Inside a robot's elbow, a 100 W servo lies beside a hollow gear and drives it by a short belt. The part you design holds the motor on the gear's back face, which has M3 threads 6 mm deep at (±6, ±23). Origin: the gear's axis on that face. x points to the motor and heights count away from the gear.

- Motor axis at x = 35.9, adjustable by 1.5 mm either way. The motor points away from the gear, with its shaft toward it and its mounting face at height 21. Spigot 30 × 2.5, four M3 screws on a 46 mm circle on the diagonals, mass 0.62 kg.
- The belt runs at heights 7.5 to 13.5 and is 36 mm wide round the gear's pulley. That pulley's turning screw heads reach height 17.5, within 31 mm across.
- Cables leave along the gear's axis.
- Everything goes in through an opening from x = −26.5 to 57.5, 61 mm wide.

The belt pulls with up to 70 N. 800 a year.

The motor's face must lie 21 mm behind the gear, with the belt in between. That calls for a plate on two legs, one on each side of the belt. Milled in one piece from 6061-T6, the legs' feet and the motor's face come out parallel, and no spacers have to be held in place during assembly.

The plate is 5 mm thick, 76.5 × 54 mm, and passes the opening even at the ends of its adjustment. The legs begin 19.5 mm from the axis, 1.5 clear of the belt. They are 7 mm thick and 22 long.

Four slots, 3.6 mm wide with 3 mm of travel, run through the legs for long M3 screws. Sliding the whole mount tightens the belt.

A 36 mm hole on the gear's axis lets the cables out. The pulley's screw heads dip into it, and at the ends of the slots they need 31 + 3 = 34 mm. The motor sits in a 30 mm H7 bore, with four M3 threads round it. The bore's 0.5 mm lead-in is on the motor's face, where the spigot enters and would catch on a sharp edge; 2 mm of the 2.5 mm spigot are left to centre the motor.

The part in OpenSCAD (millimetres):

```openscad
// J4 motor mount. A plate for the motor, at z = 0, on two legs that stand on the J4 gear; x runs from the gear to the motor, and z toward the gear, so that the brief's heights are 21 - z.

$fn = 96;
eps = 0.01;

LEAD = 0.5;  // lead-in chamfer

// motor
PILOT = 30;
PCD = 46;
SCREW = 3;

// J4 belt
PITCH = 3;
TEETH = 57;
GEAR_TEETH = 36;
MOTOR_TEETH = 30;
BELT_SLIDE = 3;  // travel of a motor plate; only the motor's pulley has flanges, so a belt slides onto the other from the side

MOUNT_H = 21;
MOUNT_T = 5;
MOUNT_W = 54;
MOUNT_ENDS = [21, 55.5];
MOUNT_LEG = [7, 22];
MOUNT_HOLE = 36;  // the hole clears the pulley's screws at both ends of the slots
MOUNT_SLOT = 3.6;
MOUNT_SCREWS = [for (x = [-6, 6], y = [-23, 23]) [x, y]];

// Distance between the axes of a belt's pulleys.
spare = PITCH * (TEETH - (GEAR_TEETH + MOTOR_TEETH) / 2);
step = PITCH * (GEAR_TEETH - MOTOR_TEETH) / PI;
centres = (spare + sqrt(pow(spare, 2) - 2 * pow(step, 2))) / 4;

module oblong(w, h, r) {
    offset(r = r) square([w - 2 * r, h - 2 * r], center = true);
}

// Short slots, in which a belt is tightened.
module slot(d) {
    hull()
        for (x = [-BELT_SLIDE / 2, BELT_SLIDE / 2])
            translate([x, 0]) circle(d = d);
}

// A round seat with a lead-in at z = 0.
module bore(d, depth) {
    translate([0, 0, -eps]) cylinder(d = d, h = depth + 2 * eps);
    translate([0, 0, -eps])
        cylinder(r1 = d / 2 + LEAD + eps, r2 = d / 2, h = LEAD + eps);
}

// The holes of a bolt circle straddle the x axis.
module motor_screws() {
    for (k = [0:3])
        rotate(45 + k * 90)
            translate([PCD / 2, 0, -eps])
                cylinder(d = SCREW, h = MOUNT_T + 2 * eps);
}

near = MOUNT_ENDS[0];
far = MOUNT_ENDS[1];

difference() {
    union() {
        // plate
        linear_extrude(MOUNT_T)
            translate([(far - near) / 2, 0])
                oblong(near + far, MOUNT_W, 12);

        // legs
        for (s = [-1, 1])
            linear_extrude(MOUNT_H)
                translate([0, s * (MOUNT_W - MOUNT_LEG[0] - 1) / 2])
                    oblong(MOUNT_LEG[1], MOUNT_LEG[0], 2);
    }

    // motor spigot and screws; the spigot enters from the motor's face
    translate([centres, 0, 0]) {
        bore(PILOT, MOUNT_T);
        motor_screws();
    }

    // cable way
    translate([0, 0, -eps]) cylinder(d = MOUNT_HOLE, h = MOUNT_T + 2 * eps);

    // slots for the leg screws
    for (p = MOUNT_SCREWS)
        translate([p[0], p[1], -eps])
            linear_extrude(MOUNT_H + 2 * eps) slot(MOUNT_SLOT);
}
```
